A drone carries signal lamps in its motor pods, and this part is the red window of such a lamp, which also carries the lamp's circuit board. The pod is a ring of 90 mm outside and 86 inside, with an opening 42 mm wide and 14 high, its corners rounded to 2 mm; the part is fitted from inside and must keep out rain. The board, 42 x 20 mm with three emitters side by side, stands with its front 34 mm from the pod's axis and is held by two 2.2 mm screws, 17.5 mm to each side of the middle, which reach 4.9 mm past it. Pod air may reach 65 °C, the outside stands in full sun, and 20 are needed a year.

Twenty small curved windows don't pay for a mould, so the lens is printed in red tinted resin. It must be a light-fast grade with a heat deflection temperature of at least 80 °C at 0.45 MPa: many clear printing resins soften at 50 to 70 °C, where the screws would work loose in pod air of 65 °C, and yellow in the sun.

Its pane fills the opening with 0.15 mm of play a side and stands 0.3 mm proud of the pod. Behind it a flange of 46 x 20 mm, 1.8 mm thick, follows the bore with a 0.05 mm gap for sealant. The flange is larger than the opening, so the lens can't fall outward, and the seal has a land all round.

Two bosses of 5 mm grow from the back to the board's face. Their 1.9 mm holes are 5.5 mm deep, enough for the 4.9 mm of screw. They are wide for a 2.2 mm thread-forming screw, because this resin is brittle and would split round a tighter one.

Two upright grooves, 0.8 mm wide, divide the front into three panes of about 13 mm, one for each emitter.

The model, in CadQuery:

```python
"""Red lens."""

import cadquery as cq

PILOT_LENS = 1.9  # the 2.2 screw in the brittle lens
BOND = 0.1  # glue gap on a diameter
POD_D = 90
POD_H = 40
POD_BORE = 86
WINDOW_W, WINDOW_H, WINDOW_R, PANES = 42, 14, 2, 3
LIGHT_X = 34
LIGHT_HOLES = [(-17.5, 0), (17.5, 0)]


def block(xs, ys, zs, radius=0, along="Z"):
    """A box between limits, with the edges along one axis rounded."""
    center = tuple(sum(limits) / 2 for limits in (xs, ys, zs))
    box = cq.Workplane("XY").box(*(abs(b - a) for a, b in (xs, ys, zs))).translate(center)
    if radius:
        box = box.edges(f"|{along}").fillet(radius)
    return box


def rods(d, places, low, high, plane="XY"):
    """Bosses or holes of one diameter between two heights."""
    return (
        cq.Workplane(plane)
        .workplane(offset=low)
        .pushPoints(places)
        .circle(d / 2)
        .extrude(high - low)
    )


def span(half):
    return -half, half


seat = POD_BORE / 2 - BOND / 2

lens = block(
    (LIGHT_X, POD_D), span(WINDOW_W / 2 - 0.15), span(WINDOW_H / 2 - 0.15), WINDOW_R, "X"
).intersect(cq.Workplane("XY").cylinder(POD_H, POD_D / 2 + 0.3))

flange = block((LIGHT_X, POD_D), span(WINDOW_W / 2 + 2), span(WINDOW_H / 2 + 3)).intersect(
    cq.Workplane("XY").cylinder(POD_H, seat)
)

# grooves between the panes
grooves = (
    cq.Workplane("XY")
    .pushPoints([(POD_D / 2, s * WINDOW_W / PANES / 2) for s in (1, -1)])
    .box(2, 0.8, WINDOW_H)
)

result = (
    lens.union(flange)
    .cut(cq.Workplane("XY").cylinder(POD_H, seat - 1.8))
    .union(rods(5, LIGHT_HOLES, LIGHT_X, LIGHT_X + 5.5, "YZ"))
    .cut(rods(PILOT_LENS, LIGHT_HOLES, LIGHT_X, LIGHT_X + 5.5, "YZ"))
    .cut(grooves)
)
```
